The circuit of a pressure gauge needs screening from electrical noise. Heights run from the top of a brass ring, 41.3 mm across and 6.5 mm thick, that carries the board. Three standoffs with M2.5 threads end at 14.1 mm, on radius 15.9 at 60°, 180° and 300°. A plastic cover leaves a room 44 mm wide around everything. The cable's cores come up at x = -4 through a grommet for an 8 mm hole, and its 4.7 mm jacket lies above along +x; a tug on it must be held here while the cover is open. Two trimmers at (-1.5, -15) and (-9, -10.5) are set by screwdriver from above. 2,000 a year.

Steel screens both electric and magnetic noise, and DC01 draws well. The can is 0.8 mm thick with a 41.6 mm bore: it slips over the brass ring by 5.5 mm and leaves 0.4 mm to the cover. Its roof rests on the standoffs and is screwed there through 2.9 mm holes.

The blank is about 72 mm wide for a 42 mm cup, a ratio of 1.7, so one draw is enough; the inside corner has a 2 mm radius to let the sheet flow.

The roof is pierced afterwards: 8 mm for the grommet and 4 mm over each trimmer. Two slots of 4.5 x 2 mm at x = 12.5 leave a bridge 4 mm wide between them. A cable tie round bridge and cable takes the tug before it reaches the solder. Tin keeps off rust.

CAD program (build123d, mm):

```python
"""Shield can. It stands on its open rim at z = 0, 5.5 mm below the top of the brass ring (the retainer).
The constants ending in _Z count from the face of the gauge's flange, 48.5 mm below the ring's top."""

from build123d import *

BODY_H = 42
RETAINER_T = 6.5
POST_R = 15.9
POST_COUNT = 3
POST_H = 6
WASHER_T = 0.5
POST_Z = BODY_H + RETAINER_T
BOARD_T = 1.6
BOARD_Z = POST_Z + POST_H
UPPER_POST_Z = BOARD_Z + BOARD_T + WASHER_T
LEADS_X = -4
TRIMMERS, TRIMMER_HOLE = ((-1.5, -15), (-9, -10.5)), 4  # zero and span, set through the can with the cover open
CAN_BORE, CAN_T, CAN_RADIUS, CAN_HOLE, CAN_Z = 41.6, 0.8, 2, 2.9, 43  # slips over the retainer and is screwed to the upper standoffs
ROOF_Z = UPPER_POST_Z + POST_H + CAN_T
CAN_H = ROOF_Z - CAN_Z
TIE_X, TIE_SPAN, TIE_SLOT_L, TIE_SLOT_W = 12.5, 6, 4.5, 2  # the bridge between two slots holds the cable while the cover is open
GROMMET_HOLE = 8
UP = (Align.CENTER, Align.CENTER, Align.MIN)
POSTS = PolarLocations(POST_R, POST_COUNT, start_angle=180).locations
TIE_SLOTS = [(TIE_X, side * TIE_SPAN / 2) for side in (-1, 1)]


def can_form(skin):
    """The room inside the can, grown by skin."""
    with BuildPart() as form:
        Cylinder(CAN_BORE / 2 + skin, CAN_H - CAN_T + skin, align=UP)
        fillet(form.edges().sort_by(Axis.Z)[-1], CAN_RADIUS + skin)
    return form.part


with BuildPart() as can:
    add(can_form(CAN_T))
    add(can_form(0), mode=Mode.SUBTRACT)
    with Locations((LEADS_X, 0)):
        Hole(GROMMET_HOLE / 2)
    with Locations(*TRIMMERS):
        Hole(TRIMMER_HOLE / 2)
    with Locations(POSTS):
        Hole(CAN_HOLE / 2)
    with BuildSketch(), Locations(TIE_SLOTS):
        SlotOverall(TIE_SLOT_L, TIE_SLOT_W)
    extrude(amount=CAN_H, mode=Mode.SUBTRACT)

result = can.part
```
